Two battery sockets in a spraying drone must stand where a hand can reach their plugs. This part holds them.

Datum: frame centreline, y aft, mm.

- It hangs from three posts with M4 threads, whose lower ends lie in one plane at x/y = 0/−167 and ±17/−155.
- The sockets' flanges rest in that same plane, centred at ±17/−127. Each is 13 wide in x and 43 long in y, with M3 screws 35 apart in y.
- Under each flange, two solder cups of 7.8 diameter, 13 apart in y, point down. The sockets arrive with thick leads already soldered on.
- A plug is pushed in or pulled out with up to 100 N.
- Room: x ±45, y −176 to −103.5, where the battery tray's lip passes when it is lifted out. Two frame spacers of 8 diameter stand upright in this room, at ±36/−149.
- 400 a year.

The sockets come with their leads on, so they can't be threaded through closed holes. Each one gets a slot open at the side, 24.8 mm long in y, and slides in from there. This is done on the bench: in the frame, the spacers would stand 3.5 mm into the flanges' path. The solder cups keep 2 mm of clearance.

That leaves a centre web 22 mm wide between the slots, and the posts are all at the front, so the plate is a cantilever. Half of a 100 N push lands on the rear screw, 30 mm behind the web's front end: 1.5 N m. In 3 mm plate this is 1,500 / (22.2 × 9 / 6) = 45 MPa. 7075-T6 has ample strength, and the thickness keeps the plate from feeling springy under the hand.

The shape is flat, so it is laser-cut, tumbled to dull the edges and anodised. The front tapers from 50 to 20 mm round the posts.

The model, in FreeCAD:

```python
"""Socket plate."""

import FreeCAD as App
import Part
from FreeCAD import Vector

PACK_SOCKET_X, PACK_SOCKET_Y = 17, -127
QS8_PITCH = 13
QS8_SCREWS = 35
QS8_CUP = (7.8, 8)
SOCKET_PLATE, SOCKET_POSTS = [(10, -173), (25, -160), (25, -105)], [(17, -155), (0, -167), (-17, -155)]  # it hangs from three posts, so that a hand can reach the batteries' plugs
SOCKET_PLATE_T = 3
CLEAR = {3: 3.4, 4: 4.5, 5: 5.5, 6: 6.6}


def outline(points, height, radius):
    """A plate through the corners (x, y), with its upright edges rounded."""
    corners = [Vector(x, y, 0) for x, y in points]
    solid = Part.Face(Part.makePolygon(corners + corners[:1])).extrude(Vector(0, 0, height))
    return solid.makeFillet(radius, [e for e in solid.Edges if e.BoundBox.ZLength > height / 2])


def left_and_right(half):
    return half + [(-x, *rest) for x, *rest in half[::-1]]


def punch(shape, spots, d):
    """Cuts round holes through the plate."""
    return shape.cut([Part.makeCylinder(d / 2, SOCKET_PLATE_T + 2, Vector(x, y, -1)) for x, y in spots])


QS8_SLOT = QS8_CUP[0] + 4
PACK_SOCKET_SCREWS = [(s * PACK_SOCKET_X, PACK_SOCKET_Y + v * QS8_SCREWS / 2) for s in (1, -1) for v in (1, -1)]


def socket_plate():
    """Each pack socket slides in from the side with its leads on."""
    plate = outline(left_and_right(SOCKET_PLATE), SOCKET_PLATE_T, 3)
    w, h = 20 + QS8_SLOT, QS8_PITCH + QS8_SLOT
    slot = outline([(-w / 2, -h / 2), (w / 2, -h / 2), (w / 2, h / 2), (-w / 2, h / 2)], SOCKET_PLATE_T + 2, 5)
    for s in (1, -1):
        plate = plate.cut(slot.translated(Vector(s * (PACK_SOCKET_X + 10), PACK_SOCKET_Y, -1)))
    plate = punch(plate, SOCKET_POSTS, CLEAR[4])
    return punch(plate, PACK_SOCKET_SCREWS, CLEAR[3])


result = socket_plate()
Part.show(result)
```
